Where the cable leaves the back of a pipe robot's rear link, and where a recovery line is tied. Datum: a 4 mm wire hole in the flat back.

- M2 threads: 18 mm toward the rear and 6.5 mm to one side; 9 mm toward the front and 6.5 mm to the other.
- Cable: 5 mm, with an 8 mm ferrule, 5 mm long, crimped on its jacket and braid. The ferrule must be held against pull; the bare wires go down the hole.
- A rubber strain relief needs an 8 mm hole, 3.5 mm deep.
- Behind the link a ball, starting 44.5 mm from the hole, stands 14.5 mm above the back; the cable must pass over it.
- The recovery line pulls 200 N rearward, 20° upward.
- Room: 24 mm wide, 18 mm high.
- Wet and dirty; 10 a year.

Ten pieces with a slanted tunnel, an eye and an undercut room suit powder printing in PA12, with no tool.

A level cable would run into the ball, so the tunnel rises by 20°. Its mouth takes the strain relief; behind that a 5.5 mm hole passes the cable but not the ferrule, which pulls on a 2.5 mm thick shoulder. The ferrule's room is 8.6 mm wide and open underneath, over the wire hole, so the ferrule goes in from below before the part is screwed down.

The recovery line gets its own eye, 5 mm thick and 9 mm wide with a 3.5 mm hole, at the front end of the base. Its net section bears 200 / (5.5 × 5) = 7 MPa. The hole sits 5 mm above the link's back, so the line bends over the tunnel's rounded top.

The base is 2 mm thick, 35 × 18 mm, with an M2 screw near each end.

CAD program (CadQuery, mm):

```python
"""Tail outlet. The ferrule's room opens downward, over the hole in the link's back.

X runs toward the front and Y up; the wire hole's centre is at X = -48, Z = 0, on the link's back at Y = 18.
"""

import math
import cadquery as cq


def sin(degrees):
    return math.sin(math.radians(degrees))


def cos(degrees):
    return math.cos(math.radians(degrees))


CLEAR = {2: 2.2, 2.5: 2.7, 3: 3.2}
HEAD_SEAT = {2: 4.2, 2.5: 4.8, 3: 6}
ROLL_HALF = 18
BACK_SCREWS = [(-66, 6.5), (-39, -6.5)]
PRINT_PLAY = 0.6
OUTLET_PLATE, OUTLET_AT, OUTLET_RISE, OUTLET_D, OUTLET_LONG = (-70, -35, 18, 2), (-47, 23.5), 20, 12, 13
RELIEF_D = 8
RELIEF_SEAT = 3.5
OUTLET_BORE = 5.5
FERRULE, FERRULE_AT, FERRULE_ROOM = (8, 5, 5), 6, 11  # crimped on the tether's jacket and aramid braid; it pulls on a shoulder in the outlet
EYE_AT, EYE_D, EYE_HOLE, EYE_WIDE = (-37.5, 23), 9, 3.5, 5

OUTLET_MOUTH = cq.Workplane(
    cq.Plane(origin=(*OUTLET_AT, 0), xDir=(0, 0, 1), normal=(-cos(OUTLET_RISE), sin(OUTLET_RISE), 0))
).workplane(offset=OUTLET_LONG)


def outlet_arch(wide, depth, amount):
    """A round-topped section across the tether, that far behind the mouth; it reaches down through the link's back."""
    return (
        OUTLET_MOUTH.workplane(offset=-depth)
        .center(0, -OUTLET_D / 2)
        .slot2D(OUTLET_D + wide, wide, 90)
        .extrude(-amount)
    )


x0, x1, wide, thick = OUTLET_PLATE
plate = (
    cq.Workplane("XY")
    .box(x1 - x0, thick, wide)
    .edges("|Y")
    .fillet(3)
    .translate(((x0 + x1) / 2, ROLL_HALF + thick / 2, 0))
)
eye = (
    cq.Workplane("XY")
    .center(EYE_AT[0], EYE_AT[1] - EYE_D / 2)
    .slot2D(2 * EYE_D, EYE_D, 90)
    .extrude(EYE_WIDE / 2, both=True)
)
eye_hole = cq.Workplane("XY").center(*EYE_AT).circle(EYE_HOLE / 2).extrude(EYE_WIDE / 2, both=True)
below = cq.Workplane("XY").box(100, 40, 40).translate((-50, ROLL_HALF - 20, 0))

outlet = (
    outlet_arch(OUTLET_D, 0, FERRULE_AT + FERRULE_ROOM + thick)
    .union(plate)
    .union(eye)
    .cut(eye_hole)
    .cut(below)
    .cut(outlet_arch(FERRULE[0] + PRINT_PLAY, FERRULE_AT, FERRULE_ROOM))
    .cut(OUTLET_MOUTH.circle(RELIEF_D / 2).extrude(-RELIEF_SEAT))
    .cut(OUTLET_MOUTH.circle(OUTLET_BORE / 2).extrude(-FERRULE_AT))
)

# Clearance holes under counterbores; the heads bear on the plate.
screws = cq.Workplane("XZ", origin=(0, ROLL_HALF + thick, 0))
outlet = outlet.cut(screws.pushPoints(BACK_SCREWS).circle(CLEAR[2] / 2).extrude(thick))
outlet = outlet.cut(screws.pushPoints(BACK_SCREWS).circle(HEAD_SEAT[2] / 2).extrude(-15))

result = outlet
```
